Twelve small blocks hold the lower aluminium skin of a warehouse carrier to its base plate, 3,600 a year. Each stands on the plate, which is 8 mm thick and has a through M6 thread 11 mm in from the skin's inner face where the skin is flat, and 11.5 mm in where it is curved. The skin is 3 mm thick, flat in some places and curved to 237 mm inside radius in others, and reaches 36.5 mm above the plate. At two places an M6 × 30 cap screw holds the block directly; at the other ten a second block, 50 mm high, stands on top and an M6 × 80 screw passes through both. The block carries the skin's weight and knocks, and at the tail also the push on a bumper.

One block has to suit both screws. A height of 22 mm does: the M6 × 30 then reaches 8 mm into the plate, its full thickness, and so does the M6 × 80 through 22 + 50 mm.

It is sawn from 6061 flat bar and drilled, which is quick at 3,600 a year, and it can be welded to the aluminium skin.

The block is 30 mm wide and 20 mm deep. Its 6.6 mm hole lies 11 mm from the outer face, so a 10 mm screw head stays 6 mm clear of the skin. On the curved parts the flat face touches with its two edges, and the gap between them is only 15²/(2 × 237) = 0.5 mm, which a weld bridges. So one shape serves all twelve places.

CAD program (FreeCAD, mm):

```python
"""Band lug."""

import FreeCAD as App
import Part
from FreeCAD import Vector

LUG_W = 30
LUG_D = 20
LUG_HOLE = 11
BAND_LUG_H = 22
CLEAR = {3: 3.4, 4: 4.5, 5: 5.5, 6: 6.6, 8: 9}

height = BAND_LUG_H

lug = Part.makeBox(LUG_D, LUG_W, height, Vector(LUG_HOLE - LUG_D, -LUG_W / 2, 0))
bore = Part.makeCylinder(CLEAR[6] / 2, height + 2, Vector(0, 0, -1))

result = lug.cut(bore)
Part.show(result)
```
